Twelve power cables, 9 mm thick, run down the inside of an electrical panel behind a steel bracket, and this guide keeps each in its place and off the bracket's edge. Distances are from the wall. The cables' middles are at 6.5, at x -153, -126, -99, -72, -36, -9, 18, 45, 72, 99, 126 and 153. The panel's back sheet has its inner face at 1.2. The guide lies against a flat, level face of the bracket, which stands out square from the wall and runs from its rear edge at 19.2 to a bend that starts at 35.2, between feet 332 apart. That face has 4.1 mm holes at x 0 and ±140, at 27. The cables are laid in from the wall side before the bracket is mounted. They run warm, so the guide must insulate and resist flame. Each panel has two, which makes 1,000 a year.

Cables that are laid in from behind call for a comb with slots open toward the wall. Once mounted, the back sheet closes them: the teeth end at 2.2, leaving a 1 mm gap that no 9 mm cable can leave by.

The material is flame-retardant polycarbonate sheet, 2 mm thick. The part is flat, so a steel-rule die cuts it, and 1,000 a year need no mould. The blank is 330 x 33, which fits between the feet with 1 mm at each end and stops where the bracket's bend begins.

Each slot is 10 wide and ends at 11.5, half a millimetre beyond the cable. Even pushed against that end, a cable stays 7.7 from the steel edge. The teeth are at least 17 wide between slots, and their tips are rounded to 1 mm for the insulation's sake. Three 4.5 holes take blind rivets, with a little play over the bracket's 4.1.

The part in FreeCAD (millimetres):

```python
"""Cable guide. Lies flat, with Y measured from the wall."""

import FreeCAD as App
import Part
from FreeCAD import Vector

T = 1.2  # box and end panels; all sheet is bent to an inside radius of one thickness
BRACKET_L = 384
BRACKET_D = 38
BRACKET_T = 2
BRACKET_LEG = 26
CROWN_OUT = T + BRACKET_D
POLE, AUX_W = 27, 9
BREAKER_W = 4 * POLE
ROW_W = 3 * BREAKER_W + AUX_W
BREAKER_XS = [(BREAKER_W - ROW_W) / 2, AUX_W / 2, (ROW_W - BREAKER_W) / 2]  # SW1 UPS input, SW2 bypass, SW3 UPS output
POLE_XS = [(i - 1.5) * POLE for i in range(4)]  # L1, L2, L3, N
POWER_D, REAR_RUN = 9, 6.5  # the cables from the upper clamps, and their middle from the wall
GUIDE_L, GUIDE_T, GUIDE_R, GUIDE_SLOT = BRACKET_L - 2 * BRACKET_LEG - 2, 2, 1, POWER_D + 1
GUIDE_FOOT, GUIDE_TOP = T + 1, CROWN_OUT - 2 * BRACKET_T  # its edges, from the wall
GUIDE_SLOT_XS = [breaker + pole for breaker in BREAKER_XS for pole in POLE_XS]
GUIDE_RIVET_XS, GUIDE_RIVET_OUT, GUIDE_HOLE = (-140, 0, 140), 27, 4.5


def upright_edges(shape):
    return [e for e in shape.Edges if abs(e.tangentAt(e.FirstParameter).z) > 0.999]


slots = []
for x in GUIDE_SLOT_XS:
    depth = 2 * REAR_RUN + GUIDE_SLOT
    slot = Part.makeBox(GUIDE_SLOT, depth, GUIDE_T, Vector(x - GUIDE_SLOT / 2, -depth / 2, 0))
    slots.append(slot.makeFillet(POWER_D / 2, upright_edges(slot)))

holes = [Part.makeCylinder(GUIDE_HOLE / 2, GUIDE_T, Vector(x, GUIDE_RIVET_OUT, 0)) for x in GUIDE_RIVET_XS]

guide = Part.makeBox(GUIDE_L, GUIDE_TOP - GUIDE_FOOT, GUIDE_T, Vector(-GUIDE_L / 2, GUIDE_FOOT, 0))
guide = guide.cut(Part.makeCompound(holes + slots))
corners = [
    e for e in upright_edges(guide)
    if min(abs(e.CenterOfMass.y - GUIDE_FOOT), abs(e.CenterOfMass.y - GUIDE_TOP)) < 0.001
]
guide = guide.makeFillet(GUIDE_R, corners)

result = guide
Part.show(result)
```
